- One of two folding blades of a drone propeller that turns anticlockwise seen from above.
- Datum: the blade's pivot axis, 40 mm from the shaft, at mid-height of the clamp.
- Clamp: a steel bush 10 mm across on the pivot; plastic washers 30 mm across leave 10 mm between them.
- Friction: an O-ring, 17 x 3.5 mm, lies between blade and upper washer and keeps a folded blade in place.
- Folding: the blade swings back by 113 degrees and forward by 133.
- Duty for the pair: 66 N at 2,400 rpm for about 2.6 N m; 132 N near 3,400 rpm for no more than 5.6 N m.
- Room: the tip stays within 385 mm of the pivot.
- Sun, dust, pesticide mist.
- 60,000 a year.

At 3,400 rpm the blade's own mass pulls at its root with far more force than lift. With about 85 g centred 190 mm from the shaft, it pulls 0.085 x 0.19 x 356² = 2.0 kN. Glass-filled nylon, injection moulded, carries this and repeats the twisted shape.

The blade reaches 379 mm from the pivot and is 395 mm long with its root. Its chord grows to 84 mm (80 mm seen from above) at 95 mm from the pivot and then narrows. The pitch falls from 19 to 5 degrees, because the tip moves faster. Thickness falls from 5.5 to 2.2 mm, which keeps weight near the root.

The root is a disc 32 mm across and 9.8 high, with a 10.2 mm bore for the bush. Grooves 2.6 mm deep core it from both sides; the upper one holds the O-ring and squeezes it by about a fifth. A tapered rib leads the pull from the disc into the blade over 38 mm. The smallest section near the root, just outside the disc, has about 125 mm² and sees 16 MPa. Bending by lift is to be tested.

The model, in build123d:

```python
"""Anticlockwise blade."""

import math
from build123d import *

ROOT_D = 32
ROOT_H = 9.8
BUSH_D = 10
DRAG_BORE = 17
DRAG_GROOVE = 2.6
ROOT_GROOVES = [(-1, 12.4), (1, 13.4)]  # side and outer radius: the wider one cores the place where the rib meets the rim
BLADE_CAMBER = 0.033  # of the chord: a rotor lifts 66 N at 2,400 rpm and 2.6 N m, 133 N at 3,400 rpm and 5.3 N m
BLADE_ROWS = [  # from the pivot, leading edge, trailing edge, thickness, pitch angle, rise
    (11, 10, -10, 5.5, 0, 0), (24, 13, -14, 5.5, 4, 0), (45, 21, -25, 5.2, 14, 0), (70, 27, -42, 4.8, 19, 0), (95, 29, -51, 4.6, 18, 0.5),
    (130, 28, -47, 4.4, 15, 1), (180, 25, -38, 4.2, 12, 2), (240, 21, -29, 3.7, 9, 4), (300, 17, -22, 3.1, 7, 6), (350, 14, -17, 2.6, 6, 8),
    (368, 12, -15, 2.4, 5, 9), (379, 6, -11, 2.2, 5, 9.5)]
BLADE_RIB = [((4, 0, 0), 30, 5.4), ((20, 0, 0), 26, 5.4), ((54, 4, 3), 7, 3.6)]  # middle, width and thickness: it carries the root into the blade


def spot(u, v, h, along):
    """A point of an outline (u, v) at h along the axis named."""
    return Vector(*{"z": (u, v, h), "y": (u, h, v), "x": (h, u, v)}[along])


def outline(points, radii, h, inset=0, along="z"):
    """An anticlockwise polygon with rounded corners, drawn in by inset."""
    corners = []
    for k, point in enumerate(points):
        p, r = Vector(*point), radii[k] if isinstance(radii, list) else radii
        come, go = (p - Vector(*points[k - 1])).normalized(), (Vector(*points[(k + 1) % len(points)]) - p).normalized()
        turn = math.atan2(come.cross(go).Z, come.dot(go))
        inward = Vector(-come.Y - go.Y, come.X + go.X).normalized()
        p += inward * (inset / math.cos(turn / 2))
        r = max(r - math.copysign(1, turn) * inset, 0.4) if r else 0
        run = r * abs(math.tan(turn / 2))
        crown = p + inward * math.copysign(r / math.cos(turn / 2) - r, turn)
        corners.append([spot(q.X, q.Y, h, along) for q in ((p - come * run, crown, p + go * run) if r else (p,))])
    edges = []
    for corner, following in zip(corners, corners[1:] + corners[:1]):
        if len(corner) == 3:
            edges.append(Edge.make_three_point_arc(*corner))
        edges.append(Edge.make_line(corner[-1], following[0]))
    return Wire(edges)


def peg(d, h0, h1, u=0, v=0, draft=0, along="z"):
    """A round boss or hole, d across at h0, that narrows by its draft toward h1."""
    plane, length = Plane(spot(u, v, h0, along), z_dir=spot(0, 0, h1 - h0, along)), abs(h1 - h0)
    if draft:
        return Solid.make_cone(d / 2, d / 2 - length * math.tan(math.radians(draft)), length, plane)
    return Solid.make_cylinder(d / 2, length, plane)


def turned(profile, along="z"):
    """A revolve of corners (radius, height) or (radius, height, fillet)."""
    wire = outline([p[:2] for p in profile], [p[2] if len(p) > 2 else 0 for p in profile], 0, along="y")
    solid = Solid.revolve(Face(wire), 360, Axis.Z)
    return {"z": solid, "x": solid.rotate(Axis.Y, 90), "y": solid.rotate(Axis.X, -90)}[along]


def chord_point(row, y, lift=0):
    x, _, _, _, pitch, rise = row
    return Vector(x, y, rise + y * math.tan(math.radians(pitch)) + lift)


def camber_point(row, t, lift=0):
    """So far above the camber line, at the share t of the chord."""
    x, lead, trail = row[:3]
    arch = BLADE_CAMBER * min(max(x - 24, 0) / 46, 1) * (lead - trail)
    return chord_point(row, lead + (trail - lead) * t, 4 * t * (1 - t) * arch + lift)


def aerofoil(row):
    thick, above = row[3], 0.5 + 0.2 * min(row[0] / 70, 1)  # share of the thickness above the camber line
    shape = [(0, 0), (0.05, 0.55), (0.15, 0.88), (0.32, 1), (0.55, 0.84), (0.8, 0.44), (1, 0)]
    upper, lower = ([camber_point(row, t, s * (0.45 + (thick - 0.9) * share * h)) for t, h in shape] for s, share in ((1, above), (-1, 1 - above)))
    steps = [t for t, _ in shape]
    return Wire([Edge.make_spline(upper, parameters=steps), Edge.make_line(upper[-1], lower[-1]), Edge.make_spline(lower, parameters=steps), Edge.make_line(lower[0], upper[0])])


half, r = ROOT_H / 2, ROOT_D / 2
with BuildPart() as blade:
    for middle, width, thick in BLADE_RIB:
        with BuildSketch(Plane(middle, x_dir=(0, 1, 0), z_dir=(1, 0, 0))):
            SlotOverall(width, thick)
    loft(ruled=True)
    add(Solid.make_loft([aerofoil(row) for row in BLADE_ROWS]))
    add(Rot(0, 0, 180) * turned([(0, -half), (r - 0.15, -half, 0.8), (r, 0), (r - 0.15, half, 0.8), (0, half)]))
    add(peg(BUSH_D + 0.2, -half, half), mode=Mode.SUBTRACT)
    for s, outer in ROOT_GROOVES:  # the root is cored out under the washers; the upper groove takes the friction ring
        floor, inner = s * (half - DRAG_GROOVE), DRAG_BORE / 2 - 0.4
        add(turned([(inner, floor), (outer, floor), (outer + 0.1, s * half), (inner - 0.1, s * half)]), mode=Mode.SUBTRACT)

result = blade.part
```
